The outer terminal of a 2000 A bushing connects a vertical copper stem to a flat busbar, and on site it must be turned to face any direction and then locked there. Its lower end is the datum. The stem, threaded M42 x 3, comes through it and ends 79 mm above the datum; a nut on the same stem stays below. The busbar is 100 mm wide and bolts on with four M12 bolts, 50 mm across and 40 mm along, the first row 20 mm from the terminal's upper end. It can push with 1000 N at the middle of that pattern. There is room up to 225 mm above the datum. It stands outdoors, and 6,000 are needed a year.

Screwing the terminal onto the stem lets it face any way within half a turn, and pinching the thread locks it without dragging it off aim. The 58 mm boss, 80 mm high, has two ears and a 3 mm sawn slit. Two M12 bolts pass through the right ear, with 30 mm spot faces for their washers, and thread into about 14 mm of the left.

The pad is 100 x 15 mm with 14 mm holes and ends at 190 mm. At its root, where the sloping back leaves about 13.6 mm, the density is 1.6 A/mm² and 1000 N bends it with about 24 MPa.

Brass CW617N forges well and springs open when the bolts are slackened. The dies close along the ears, with 1.5° of draft and the ejector marks sunk in the ear tips. Both contact faces are milled flat.

The model, in CadQuery:

```python
"""Flag."""

from math import acos, cos, radians, sin, tan
import cadquery as cq

STEM_D = 42
EDGE = 0.5
DRAFT, STOCK, FORGED_R = 1.5, 1, 2.5
SLOPE = tan(radians(DRAFT))
FLAG_H, PAD_W, PAD_T, PAD_Y, PAD_R = 190, 100, 15, 28, 6
PAD_HOLE, HOLES_ACROSS, HOLES_ALONG, HOLES_END = 14, 50, 40, 20  # DIN 43675, 2000 A
STEP_Z, TAPER_ANGLE, TAPER_H, KNEE_R = 82, 25, 52, 15
BOSS_D, BOSS_H, BLEND_R, EDGE_R, ROOT_R = 58, 80, 30, 3.5, 1.5
HEEL_ANGLE, HEEL_R, HEEL_BACK = 36, 22, 27
EARS_W, EAR_Y, EAR_R, SLIT_W = 45, -54, 17, 3
EAR_GAP, GAP_Y, GAP_R, GAP_DRAFT = 21, -27, 5, 5
MARK_D, MARK_DEPTH, MARK_ZS = 8, 0.6, (22, 58)  # ejector marks in the ear tips
BOLT_D = 12
BOLT_Y, BOLT_ZS, BOLT_HOLE = -37, (21, 61), 14
SPOT_D, SPOT_X = 30, 20  # spot faces for the washers
KNEE_Z = FLAG_H - PAD_W
PAD_BACK = PAD_Y + PAD_T
PARTING_Y = PAD_Y + PAD_T / 2  # the dies part here, and down the heel to HEEL_Y
HEEL_Y = BOSS_D / 2 - HEEL_R / cos(radians(HEEL_ANGLE))
PAD_HOLES = [(side * HOLES_ACROSS / 2, FLAG_H - HOLES_END - row * HOLES_ALONG) for row in (0, 1) for side in (-1, 1)]


def forged_plate(outline, thickness):
    """A plate drafted both ways from its parting at z = 0, with stock on both faces."""
    return (
        outline.extrude(thickness / 2 + STOCK, taper=DRAFT)
        .faces(">Z")
        .edges()
        .fillet(FORGED_R)
        .mirror("XY", union=True)
    )


def behind(y, lean):
    """All that lies behind a plane through y at z = 0, leaning back by lean per unit of height."""
    low, high, back = -FLAG_H, 2 * FLAG_H, 2 * FLAG_H
    return (
        cq.Workplane("YZ", origin=(-PAD_W, 0, 0))
        .polyline([(y + lean * low, low), (back, low), (back, high), (y + lean * high, high)])
        .close()
        .extrude(2 * PAD_W)
    )


def is_rim(edge):
    """Edges where the drafted walls of the boss meet its top, bottom and ear tips."""
    c = edge.Center()
    if c.y > PAD_BACK + BOSS_D / 2:
        return False
    if abs(edge.tangentAt(0.5).x) > 0.99:
        return c.y > GAP_Y - 1 and abs(c.y - HEEL_Y) > 1
    return c.y < EAR_Y + 1 or abs(c.z - BOSS_H / 2) > BOSS_H / 4


def flag_boss():
    """Boss and ears as forged, drafted toward the ear tips; the back runs on past the pad."""
    r, far = BOSS_D / 2, 2 * BOSS_D
    draft = radians(DRAFT)
    flank_x, flank_y = r * cos(draft), -r * sin(draft)
    ear_x = EARS_W / 2 - EAR_Y * SLOPE  # half width of the ears, carried back to y = 0
    end_y = EAR_Y - EDGE_R
    # The blend touches the round boss at this angle, then the side of the ear
    turn = draft + acos((ear_x * cos(draft) + BLEND_R) / (r + BLEND_R))
    blend_start = (r * cos(turn), -r * sin(turn))
    blend_end = (
        (r + BLEND_R) * cos(turn) - BLEND_R * cos(draft),
        -(r + BLEND_R) * sin(turn) + BLEND_R * sin(draft),
    )
    boss = (
        cq.Workplane("XY")
        .moveTo(0, flank_y + far)
        .lineTo(flank_x + far * SLOPE, flank_y + far)
        .lineTo(flank_x, flank_y)
        .tangentArcPoint(blend_start, relative=False)
        .tangentArcPoint(blend_end, relative=False)
        .lineTo(ear_x + end_y * SLOPE, end_y)
        .lineTo(0, end_y)
        .mirrorY()
        .extrude(BOSS_H + EDGE_R)
    )
    gap_top = EAR_GAP / 2 - (GAP_Y - end_y) * tan(radians(GAP_DRAFT))
    gap = (
        cq.Workplane("XY")
        .polyline([(-EAR_GAP / 2, end_y), (EAR_GAP / 2, end_y), (gap_top, GAP_Y), (-gap_top, GAP_Y)])
        .close()
        .extrude(BOSS_H + EDGE_R)
        .edges("|Z and >Y")
        .fillet(GAP_R)
    )
    # The round heel leans back toward the pad
    boss = (
        boss.cut(gap)
        .cut(behind(r, tan(radians(HEEL_ANGLE))))
        .faces(">Y")
        .edges("not |X")
        .fillet(HEEL_R)
    )
    side = (
        cq.Workplane("YZ", origin=(-BOSS_D, 0, 0))
        .polyline([
            (EAR_Y, (HEEL_Y - EAR_Y) * SLOPE), (HEEL_Y, 0), (far, (far - HEEL_Y) * SLOPE),
            (far, BOSS_H + (far - PAD_Y) * SLOPE), (EAR_Y, BOSS_H + (EAR_Y - PAD_Y) * SLOPE),
        ])
        .close()
        .extrude(2 * BOSS_D)
        .edges("|X and <Y")
        .fillet(EAR_R)
    )
    return boss.intersect(side).edges().filter(is_rim).fillet(EDGE_R)


def flag_forging():
    half = PAD_W / 2
    taper = radians(TAPER_ANGLE)
    tip = half - TAPER_H * tan(taper)
    knee = KNEE_R * tan(taper / 2)  # from the corner of the knee to the ends of its arc
    knee_x, knee_y = half - knee * sin(taper), KNEE_Z - knee * cos(taper)
    pad = (
        cq.Workplane("XY")
        .moveTo(-tip, KNEE_Z - TAPER_H)
        .lineTo(tip, KNEE_Z - TAPER_H)
        .lineTo(knee_x, knee_y)
        .tangentArcPoint((half, KNEE_Z + knee), relative=False)
        .lineTo(half, FLAG_H - PAD_R)
        .tangentArcPoint((half - PAD_R, FLAG_H), relative=False)
        .lineTo(-half + PAD_R, FLAG_H)
        .tangentArcPoint((-half, FLAG_H - PAD_R), relative=False)
        .lineTo(-half, KNEE_Z + knee)
        .tangentArcPoint((-knee_x, knee_y), relative=False)
        .close()
    )
    plate = forged_plate(pad, PAD_T).rotate((0, 0, 0), (1, 0, 0), 90).translate((0, PARTING_Y, 0))
    marks = (
        cq.Workplane("XZ", origin=(0, EAR_Y, 0))
        .pushPoints([(side * (EARS_W + EAR_GAP) / 4, z) for side in (-1, 1) for z in MARK_ZS])
        .circle(MARK_D / 2)
        .extrude(-MARK_DEPTH)
    )
    # The back slopes from the pad down to the heel
    return (
        plate.union(flag_boss())
        .cut(behind(HEEL_BACK, (PAD_BACK - HEEL_BACK) / KNEE_Z))
        .edges(cq.selectors.NearestToPointSelector((0, PAD_Y - STOCK, BOSS_H)))
        .fillet(ROOT_R)
        .cut(marks)
    )


# Both contact faces of the pad are milled
flag = (
    flag_forging()
    .cut(behind(PAD_BACK, 0))
    .cut(
        cq.Workplane("XY", origin=(0, PAD_Y - PAD_T, STEP_Z))
        .box(2 * PAD_W, PAD_T, FLAG_H, centered=(True, False, False))
    )
)
flag = (
    flag.copyWorkplane(cq.Workplane("XZ"))
    .pushPoints(PAD_HOLES)
    .hole(PAD_HOLE)
    .edges("%CIRCLE")
    .filter(lambda e: abs(e.radius() - PAD_HOLE / 2) < 0.01)
    .chamfer(EDGE)
)
flag = flag.cut(cq.Workplane("XY").circle(STEM_D / 2).extrude(FLAG_H, both=True))  # M42 x 3
flag = flag.cut(
    cq.Workplane("XY", origin=(0, -BOSS_D, 0))
    .box(SLIT_W, BOSS_D, 2 * FLAG_H, centered=(True, False, True))
)
# M12 in the left ear; clearance holes and spot faces in the right
bolts = [(BOLT_Y, z) for z in BOLT_ZS]
flag = (
    flag.copyWorkplane(cq.Workplane("YZ", origin=(SPOT_X, 0, 0)))
    .pushPoints(bolts)
    .cboreHole(BOLT_D, BOLT_HOLE, SPOT_X)
)
flag = flag.cut(
    cq.Workplane("YZ", origin=(SPOT_X, 0, 0))
    .pushPoints(bolts)
    .circle(SPOT_D / 2)
    .extrude(PAD_T)
)

result = flag
```
